Housing of a pocket hardness tester, held in one hand. Millimetres from the shot axis: x right, y back, z up from the work.

- Guide tube: 9 across, on the axis, out through the top; its flat at y -4, above z 61.5, must stop it turning.
- A 13 mm nut at z 68.6 clamps the case down on an 18 mm collar at z 12, whose 15.95 spigot ends at z 14.
- Coil: 13.4 across, pins to z 17.7.
- Circuit board: front at y -5.6, M1.6 screws at x -5 and 17, z 43.5. It enters from behind carrying a 23 x 16 display centred at x 6, z 57.5.
- USB-C mouth: upward, x 13, y -3.2.
- Window with tape: 26.6 x 37.6 x 0.9, flush, centred at x 6, z 48.5.
- Cell: x 5.2 to 19.2, y -0.5 to 7.5, z 23.5 to 60.5.
- Back cover: 1.5 thick, flush at y 9; M1.6 screws at (x, z) = (±4.6, 65.6), (10, 17.8).
- Push toward the work: 100 N.
- Yearly: 1,200.

The nose opening, tube hole and socket slot all run across the direction in which the board and cell go in. A cast or moulded case would need slides for them, and 1,200 a year is too few to pay for that tool. I mill it from 6061 and anodise it black.

One stepped pocket, cut from the back, forms the board's ledge and leaves 1.3 mm side walls. Its inside corners are at least 2.1 mm in radius, so a 4 mm cutter can run round them. Below the display's opening, a 0.8 mm floor remains behind the window.

The roof is 6.1 mm thick under the nut and guides the tube in a 9.1 mm hole with a matching flat. The display reaches 3 mm above the roof's underside, so its opening is extended downward by 3.4 mm: board and display go in low, then slide up.

The 100 N push lands on the collar's shoulder: 100 / (π/4 × (18² - 16²)) = about 2 MPa on average. The two left edges taper into the round nose.

CAD program (CadQuery, mm):

```python
"""Case."""

from math import radians, sqrt, tan
import cadquery as cq

WIDTH = 30
DEPTH = 18
BREAK = 0.3  # usual edge break
PLAY = 0.05
LEFT, FRONT, BACK = -DEPTH / 2, -DEPTH / 2, DEPTH / 2
RIGHT, MIDDLE = LEFT + WIDTH, LEFT + WIDTH / 2
BOTTOM, TOP, CORNER_R, CORNER_CUT, FRONT_CHAMFER = 12, 69, 8, 2, 0.6
TAPER_D, TAPER_H, TAPER_ANGLE = 18.2, 7, 30  # the two left edges taper into the nose
GRIP_Z, GRIPS, GRIP_PITCH, GRIP_L, GRIP_W, GRIP_DEPTH = 23.5, 3, 2.2, 14, 1, 0.3
HEAD_SEAT_D, HEAD_SEAT_Z = 13.6, TOP - 0.4
WALL, POCKET_Y, POCKET_R, SILL_Z, SILL_R, ROOF_Z = 1.3, FRONT + 1.7, 2.1, 15.5, 5, 62.5
BAY_X, BAY_Z = 7, TOP - 1  # room for the socket
TUBE_HOLE, NOSE_SEAT_D, NOSE_SEAT_Z, LEAD_WAY_Z = 9.1, 16, 14.2, 19.5
KEY_Y, KEY_R = -4, 1.6  # the flat that keys the tube in the roof
SCREW = 1.6
SCREW_CORE = 1.25
BOSS_R = 2.1
TAP_DEPTH, CORE_DEPTH = 3.1, 3.7
COVER_SCREWS = [(-4.6, 65.6), (4.6, 65.6), (10, 17.8)]
BOARD_SCREWS = [(MIDDLE - 11, 43.5), (MIDDLE + 11, 43.5)]
COVER_T = 1.5
COVER_RIM = 0.8
COVER_R = 2.8
COVER_Y = BACK - COVER_T
WINDOW_W = 27
WINDOW_H = 38
WINDOW_Z = 48.5
WINDOW_R = 2.1
WINDOW_T = 0.8
TAPE_T = 0.1
RECESS_Y = FRONT + WINDOW_T + TAPE_T
DISPLAY_Z = 57.5
DISPLAY_W = 23
DISPLAY_H = 16
DISPLAY_GAP = 0.4
DISPLAY_R = 0.8
DISPLAY_FOOT, DISPLAY_TOP = DISPLAY_Z - DISPLAY_H / 2, DISPLAY_Z + DISPLAY_H / 2
BOARD_Y = -5.6
BOARD_T = 0.8
BOARD_GAP = 0.2
BOARD_BACK = BOARD_Y + BOARD_T
LIP_Y, SLIDE = BOARD_BACK + 0.1, DISPLAY_TOP + 2 * BOARD_GAP - ROOF_Z  # the board slides up in front of the roof
USB_X, USB_Y, USB_W, USB_H, USB_R = 13, BOARD_BACK + 1.63, 9.5, 3.5, 0.6  # slot round a USB Type-C receptacle
COLLAR_BORE = 13.8


def level(y):
    """A workplane parallel to the front face: sketches on it are (x, z), and its normal points to the front."""
    return cq.Workplane("XZ", origin=(0, y, 0))


def outline(*corners):
    """A face through corners (u, v, radius)."""
    points = [corner[:2] for corner in corners]
    face = cq.Sketch().polygon(points + points[:1])
    for u, v, radius in corners:
        if radius:
            face = face.reset().vertices(cq.selectors.NearestToPointSelector((u, v, 0))).fillet(radius)
    return face.reset()


def panel(x, z, width, height, radius):
    return cq.Sketch().push([(x, z)]).rect(width, height).reset().vertices().fillet(radius).reset()


def case_outline():
    return outline((LEFT, BOTTOM, 0), (RIGHT, BOTTOM, CORNER_R), (RIGHT, TOP - CORNER_CUT, 0),
                   (RIGHT - CORNER_CUT, TOP, 0), (LEFT + CORNER_CUT, TOP, 0), (LEFT, TOP - CORNER_CUT, 0))


def pocket_outline(deep=False):
    """The room inside the case. Its deep part, in front of the board, ends between the bosses of the board's screws."""
    left, right, (boss_x, boss_z) = LEFT + WALL, RIGHT - WALL, COVER_SCREWS[-1]
    (left_x, screw_z), (right_x, _) = BOARD_SCREWS
    low, high, inner_left, inner_right = screw_z - BOSS_R, DISPLAY_FOOT, left_x + BOSS_R, right_x - BOSS_R
    bosses = [(right, low, POCKET_R), (inner_right, low, 2), (inner_right, high, POCKET_R),
              (inner_left, high, POCKET_R), (inner_left, low, 2), (left, low, POCKET_R)]
    roof = [(right, BAY_Z, POCKET_R), (BAY_X, BAY_Z, POCKET_R), (BAY_X, ROOF_Z, 1), (left, ROOF_Z, POCKET_R)]
    return outline((left, SILL_Z, SILL_R), (boss_x - BOSS_R, SILL_Z, POCKET_R), (boss_x - BOSS_R, boss_z + BOSS_R, 2),
                   (boss_x + BOSS_R, boss_z + BOSS_R, 2), (boss_x + BOSS_R, SILL_Z, POCKET_R), (right, SILL_Z, SILL_R),
                   *(bosses if deep else roof))


def cover_outline():
    ledge = WALL - COVER_RIM
    return outline((LEFT + COVER_RIM, SILL_Z - ledge, SILL_R + ledge), (RIGHT - COVER_RIM, SILL_Z - ledge, SILL_R + ledge),
                   (RIGHT - COVER_RIM, TOP - COVER_RIM, COVER_R), (LEFT + COVER_RIM, TOP - COVER_RIM, COVER_R))


def window_outline():
    return panel(MIDDLE, WINDOW_Z, WINDOW_W, WINDOW_H, WINDOW_R)


def display_pocket():
    """It reaches further down than the display, which slides up into place on the board."""
    return panel(MIDDLE, DISPLAY_Z - SLIDE / 2, DISPLAY_W + 2 * DISPLAY_GAP, DISPLAY_H + 2 * DISPLAY_GAP + SLIDE, DISPLAY_R)


def tube_hole(depth):
    """A round hole with a flat toward the front, down from the top."""
    radius, flat_y = TUBE_HOLE / 2, KEY_Y - PLAY
    flat_x = sqrt(radius**2 - flat_y**2)
    return (
        cq.Workplane("XY", origin=(0, 0, TOP))
        .moveTo(-flat_x, flat_y)
        .threePointArc((0, radius), (flat_x, flat_y))
        .close()
        .extrude(-depth)
        .edges("|Z")
        .fillet(KEY_R)
    )


def usb_slot():
    return panel(USB_X, USB_Y, USB_W, USB_H, USB_R)


case = (
    level(BACK)
    .placeSketch(case_outline())
    .extrude(DEPTH)
    .faces("<Y").edges().chamfer(FRONT_CHAMFER)
    .faces(">Y").edges().chamfer(BREAK)
)

wide = TAPER_D + 2 * TAPER_H * tan(radians(TAPER_ANGLE))
case = case.cut(
    cq.Workplane("YZ")
    .polyline([(TAPER_D / 2, BOTTOM), (wide / 2, BOTTOM), (wide / 2, BOTTOM + TAPER_H)])
    .close()
    .revolve(180, (0, 0, 0), (0, 1, 0))
)

for shape, y in ((cover_outline(), COVER_Y), (pocket_outline(), BOARD_Y), (pocket_outline(deep=True), POCKET_Y)):
    case = case.cut(level(y).placeSketch(shape).extrude(-DEPTH))
for shape, y in ((window_outline(), RECESS_Y), (display_pocket(), LIP_Y)):
    case = case.cut(level(y).placeSketch(shape).extrude(DEPTH))

case = case.cut(
    level(FRONT)
    .center(MIDDLE, GRIP_Z)
    .rarray(1, GRIP_PITCH, 1, GRIPS)
    .slot2D(GRIP_L, GRIP_W)
    .extrude(-GRIP_DEPTH)
)

top = cq.Workplane("XY", origin=(0, 0, TOP))
case = case.cut(top.placeSketch(usb_slot()).extrude(-WALL))
case = case.cut(tube_hole(TOP - ROOF_Z + 1))
case = case.cut(cq.Workplane("XY", origin=(0, 0, HEAD_SEAT_Z)).circle(HEAD_SEAT_D / 2).extrude(TOP - HEAD_SEAT_Z))

case = case.cut(cq.Workplane("XY", origin=(0, 0, BOTTOM)).circle(NOSE_SEAT_D / 2).extrude(NOSE_SEAT_Z - BOTTOM))
case = case.cut(cq.Workplane("XY", origin=(0, 0, BOTTOM)).circle(COLLAR_BORE / 2).extrude(LEAD_WAY_Z - BOTTOM))

case = (
    case.copyWorkplane(cq.Workplane("ZX", origin=(0, COVER_Y, 0)))
    .pushPoints([(z, x) for x, z in COVER_SCREWS])
    .cboreHole(SCREW_CORE, SCREW, TAP_DEPTH, CORE_DEPTH)
)
case = case.copyWorkplane(level(RECESS_Y)).pushPoints(BOARD_SCREWS).hole(SCREW, BOARD_Y - RECESS_Y)

result = case
```
